- Needed: 1,600 a year, two in each surveying instrument.
- Drives a worm shaft from a small motor, five times slower than the motor turns.
- The motor's pinion has 15 teeth of module 0.4 and 20 degrees. Its axis is 18 mm from the worm's.
- Datum: the outer face of the worm's ball bearing, distances outward. The pinion's teeth run from 4.8 to 9.0 mm.
- The shaft is 4.995 mm across and ends at 9.0 mm. It has a flat 0.4 mm deep, from 1.5 to 4.5 mm.
- The bearing's inner ring is 6.9 mm across. Its outer ring stands still, flush with it.
- A spring draws the shaft inward, and this part must hold it against the inner ring: 20 N, and 37 N when the drive's clutch slips.
- Torque up to 20 N mm, 1,200 rpm, both ways. Enclosed, lightly greased.

Five to one on a 15-tooth pinion means 75 teeth, which also gives the 18 mm centre distance. The tooth force is only 20 N mm / 15 mm = 1.3 N, so free-cutting brass is ample, and it runs well on a steel pinion. The teeth are hobbed on a turned blank with a reamed 5.02 mm bore.

The teeth are 3 mm wide, from 5.5 to 8.5 mm, inside the pinion's 4.2 mm. Small errors along the shaft then don't narrow the mesh.

The gear is also the worm's end stop. A boss 6.8 mm across and 0.5 mm high touches only the bearing's inner ring and keeps the 11 mm hub off the outer one.

An M2.5 set screw through the hub, 3 mm from the bearing, bears on the flat. The flat takes the torque, and its ends catch the screw should it creep along the shaft. Thread lock keeps the screw in.

CAD program (CadQuery, mm):

```python
"""Spur gear. z points outward along the shaft and counts from the middle of the worm: the bearing's outer face is at z = 22."""

import math
import cadquery as cq

SPUR_MODULE = 0.4
SPUR_TEETH = 75
BACKLASH = 0.03
CHEEK_IN = 17
JOURNAL_D = 5
WORM_CORE = 6.8
BEARING_W = 5
SPUR_X, SPUR_W, SPUR_HUB, SET_SCREW_X = 27.5, 3, 11, 25


def polar(r, angle):
    return r * math.cos(math.radians(angle)), r * math.sin(math.radians(angle))


def gear_outline(module, teeth, pitch_d):
    """Involute teeth of 20 degrees, the first on +x."""
    r = pitch_d / 2
    base, tip, root = r * math.cos(math.radians(20)), r + module, r - 1.25 * module

    def flank(radius):
        pressure = math.acos(min(base / radius, 1))
        return math.degrees(math.pi / 2 / teeth - BACKLASH / 2 / r + math.tan(math.radians(20)) - math.radians(20) - math.tan(pressure) + pressure)

    radii = [root, r, tip] if root > base else [root, base, r, r + module / 2, tip]
    side = [(q, flank(q) + math.degrees(0.15 * module / q) * (q == root)) for q in radii]      # the hob's tip widens the root
    tooth = [(q, -a) for q, a in side] + side[::-1]
    return [polar(q, a + 360 * k / teeth) for k in range(teeth) for q, a in tooth]


def spur_blank():
    low, bore = CHEEK_IN + BEARING_W, JOURNAL_D / 2 + 0.01
    return (
        cq.Workplane("XZ")
        .polyline([
            (bore, low + 0.2),
            (bore + 0.2, low),
            (WORM_CORE / 2, low),
            (WORM_CORE / 2, low + 0.5),
            (SPUR_HUB / 2 - 0.3, low + 0.5),
            (SPUR_HUB / 2, low + 0.5 + 0.3),
            (SPUR_HUB / 2, SPUR_X),
            (bore, SPUR_X),
        ])
        .close()
        .revolve(360, (0, 0), (0, 1))
    )


teeth = (
    cq.Workplane("XY", origin=(0, 0, SPUR_X))
    .polyline(gear_outline(SPUR_MODULE, SPUR_TEETH, SPUR_MODULE * SPUR_TEETH))
    .close()
    .circle(JOURNAL_D / 2 + 0.01)
    .extrude(SPUR_W)
)
set_screw = cq.Workplane("XZ", origin=(0, 0, SET_SCREW_X)).circle(1.25).extrude(-SPUR_HUB)

result = spur_blank().union(teeth).cut(set_screw)
```
